For 180 electric cylinders a year we need the housing that joins motor, belt drive and screw. From the screw's axis and the lower face: pulleys 85 mm apart are 46 mm wide over their flanges and, with a lock nut below, fill heights 3 to 38; the screw's 32 mm bearing starts at 44 and presses down with up to 8.1 kN; a thrust block sits on top at 46. Four M6 tie screws pass at ±30 mm, from a 76 mm square clevis below. The motor stands on top: flange 80 mm with 6.6 mm holes for M5 on a 90 mm circle, pilot 70 × 3, shaft 19; its pulley's set screw lies at height 34, and it must shift to tension the belt. A lid below takes M4 screws at ±32 mm round the motor's axis.

One block of 6061 holds both axes parallel, so I mill it: 163 × 80 × 46. From below goes a belt room 50 wide and 39 deep, which leaves 2 mm beside the pulleys' flanges and 1 mm over the pulleys.

The remaining roof is 7 thick. The bearing sinks 2 mm into it, on a lip round a 26 mm hole; the lip sees 8,100/(π × 32 × 5) = 16 MPa in shear. The roof's bending over the open room is to be tested. Above the clevis, even the two side walls alone would carry the thrust at less than 5 MPa.

The motor's pilot sits in a slot, 3.5 deep, that allows 2 mm of travel; the flange's holes round M5 screws allow 1.6 of it. A 6 mm hole in the end wall lets a key reach the pulley's set screw once the motor is on.

CAD program (CadQuery, mm):

```python
"""Belt case."""

import math
import cadquery as cq

PITCH = {3: 0.5, 4: 0.7, 5: 0.8, 6: 1, 8: 1.25, 10: 1.5, 12: 1.75, 16: 2}
CORE = {3: 2.5, 4: 3.3, 5: 4.2, 6: 5, 8: 6.8, 10: 8.5, 12: 10.2, 16: 14}
CLEAR = {3: 3.4, 4: 4.5, 5: 5.5, 6: 6.6, 8: 9, 10: 11, 12: 13.5}
CLEVIS_H = 31
BODY, BODY_R, TIE = 76, 8, 30
TIES = [(x, y) for x in (-TIE, TIE) for y in (-TIE, TIE)]
BELT_C = 85
PULLEY_Z, PULLEY_L, PULLEY_HUB = CLEVIS_H + 10, 28, 8
CASE_Z, CASE_H, CASE_W, CASE_ROOF, BELT_ROOM = CLEVIS_H, 46, 80, 7, 50
BELT_ROOM_X = (-1, BELT_C + 3)
CASE_X = (-BODY / 2, BELT_C + CASE_W / 2)
LID_SCREWS = [(BELT_C + x, y) for x in (-32, 32) for y in (-32, 32)]
MOTOR_PILOT = 70
MOTOR_PCD = 90
MOTOR_SCREWS = [(MOTOR_PCD / 2 * math.cos(math.radians(a)), MOTOR_PCD / 2 * math.sin(math.radians(a))) for a in (45, 135, 225, 315)]
BELT_TAKE_UP, PILOT_DEPTH, SHAFT_HOLE, KEY_HOLE = 2, 3.5, 30, 6
BEARING_D = 32
BEARING_SINK = 2
BEARING_CLEAR = 26


def drill_depth(d, thread):
    """Full-diameter depth of the core hole under a blind thread."""
    return thread + 2 * PITCH[d]


def tapped(body, face, d, points, thread):
    """Blind threads, with their deeper core holes."""
    for size, depth in ((d, thread), (CORE[d], drill_depth(d, thread))):
        body = body.faces(face).workplane(origin=(0, 0, 0)).pushPoints(points).hole(size, depth)
    return body


def shifted(points, at):
    return [(at[0] + x, at[1] + y) for x, y in points]


MOTOR_THREAD, LID_THREAD = 14, 10
SET_SCREW_Z = PULLEY_Z + PULLEY_L - PULLEY_HUB / 2

case = (
    cq.Workplane("XY")
    .center(sum(CASE_X) / 2, 0)
    .rect(CASE_X[1] - CASE_X[0], CASE_W)
    .extrude(CASE_H)
    .edges("|Z")
    .fillet(BODY_R)
    .faces("<Z")
    .workplane(origin=(sum(BELT_ROOM_X) / 2, 0, 0))
    .slot2D(BELT_ROOM_X[1] - BELT_ROOM_X[0] + BELT_ROOM, BELT_ROOM)
    .cutBlind(-(CASE_H - CASE_ROOF))
    .faces(">Z")
    .workplane(origin=(BELT_C, 0, 0))  # the motor's pilot slides in it, to tighten the belt
    .slot2D(BELT_TAKE_UP + MOTOR_PILOT + 0.4, MOTOR_PILOT + 0.4)
    .cutBlind(-PILOT_DEPTH)
    .faces(">Z")
    .workplane(origin=(BELT_C, 0, 0))
    .hole(SHAFT_HOLE)
    .faces(">Z")
    .workplane(origin=(0, 0, 0))
    .cboreHole(BEARING_CLEAR, BEARING_D, BEARING_SINK)
    .faces(">Z")
    .workplane(origin=(0, 0, 0))
    .pushPoints(TIES)
    .hole(CLEAR[6])
)
case = tapped(case, ">Z", 5, shifted(MOTOR_SCREWS, (BELT_C, 0)), MOTOR_THREAD)
case = tapped(case, "<Z", 4, LID_SCREWS, LID_THREAD)
case = (
    case.faces(">X")
    .workplane(origin=(CASE_X[1], 0, SET_SCREW_Z - CASE_Z))
    .hole(KEY_HOLE, CASE_W / 2)  # for the key of the pulley's set screw
)

result = case
```
